A fuse that swings open like a door is held at its top end by a spring clip, and this part is one side of that clip: it carries half of the 50 A and lets the fuse snap in and out. The silvered ferrule is 50.8 mm across, with its axis 45.5 mm in front of the leaf's seat; two M6 screws stand 7.5 mm from the clip's centre plane, 13 mm apart, and an opposite leaf fills the other half of the seat. A separate spring backs it, and together they should press with about 90 N, though the ferrule can arrive 1.5 mm off centre. The air is dry, and 1,200 a year are wanted.

It must conduct and stay springy through years of use, so I choose hard beryllium copper strip, silver-plated. At 1,200 a year it is laser-cut and bent in simple form tools on a small press, without a blanking die; a multi-slide would pay only in far longer runs. It is bent 1.2 degrees closer than it sits, so it always presses.

The seat follows the ferrule's own radius, from 27 degrees behind its widest point to 16 in front. Those 16 degrees and the short flat beyond them hold the fuse in: to leave, it must spread each leaf about 1.8 mm. The tip then flares out at 30 degrees and gathers in a ferrule that arrives off centre.

The strip is 1.5 mm thick. Over a 50 mm arm, that spread gives 3 x 130,000 x 1.8 x 1.5 / (2 x 50²) = 210 MPa besides the preload, against 660 yield. At 38 mm wide the arm has 57 mm², so 25 A is 0.44 A/mm². The foot stops 0.5 mm short of the centre plane, to clear the opposite leaf.

The part in CadQuery (millimetres):

```python
"""Clip leaf."""

import math

import cadquery as cq

CLEAR_M6 = 6.6
BRIDGE_H = 38
CLIP_HOLES_X, CLIP_HOLES_Y = 15, 13
FUSE_H = 85
FERRULE_D = 50.8
FERRULE_R = FERRULE_D / 2
LEAF_W = 38
LEAF_T = 1.5
BACKING_T = 1.5
CLIP_BEND = 4
LEAF_GAP = 1
SEAT_REAR = 27
SEAT_FRONT = 16
LEAD_IN = 30
LEAD_L = 11
CLIP_H, LAND = FUSE_H - BRIDGE_H, 2.1
KNEE = cq.Vector((cq.Location((0, 0, 0), (0, 0, 1), -SEAT_REAR)
                  * cq.Location((FERRULE_R + LEAF_T + CLIP_BEND, -LAND, 0))).toTuple()[0])  # centre of the bend behind the seat
LEAF = [(KNEE.x - 2 * CLIP_BEND - LEAF_T - LEAF_GAP / 2, 90, CLIP_BEND),
        (CLIP_H + KNEE.y - BACKING_T - LEAF_T - CLIP_BEND, -SEAT_REAR, CLIP_BEND),
        (LAND, SEAT_REAR + SEAT_FRONT, FERRULE_R), (LAND, -SEAT_FRONT - LEAD_IN, CLIP_BEND), (LEAD_L, 0, 0)]


def bent_strip(rows, thickness, width, start=0):
    """A strip that starts on the XY plane at x = start and bends toward +z."""

    def side(height):
        """Points along one side of the strip: flat ends, and the middle and end of each bend."""
        x, z, heading = start, height, 0
        points = [(x, z)]
        for flat, angle, radius in rows:
            x += flat * math.cos(heading)
            z += flat * math.sin(heading)
            points.append((x, z))
            if angle:
                r = radius + thickness - height if angle > 0 else -radius - height
                cx, cz = x - r * math.sin(heading), z + r * math.cos(heading)
                for _ in range(2):
                    heading += math.radians(angle / 2)
                    x, z = cx + r * math.sin(heading), cz - r * math.cos(heading)
                    points.append((x, z))
        return points

    lower, upper = side(0), side(thickness)
    profile = cq.Workplane("XZ").moveTo(*upper[0])
    for points in (lower, upper[::-1]):
        profile = profile.lineTo(*points[0]).lineTo(*points[1])
        for i in range(2, len(points), 3):
            profile = profile.threePointArc(points[i], points[i + 1]).lineTo(*points[i + 2])
    return profile.close().extrude(width / 2, both=True)


leaf = (
    bent_strip(LEAF, LEAF_T, LEAF_W, LEAF_GAP / 2)  # its seat fits a 2 in ferrule
    .copyWorkplane(cq.Workplane("XY", origin=(CLIP_HOLES_X / 2, 0, LEAF_T)))
    .rarray(1, CLIP_HOLES_Y, 1, 2)
    .hole(CLEAR_M6, LEAF_T)
)

result = leaf
```
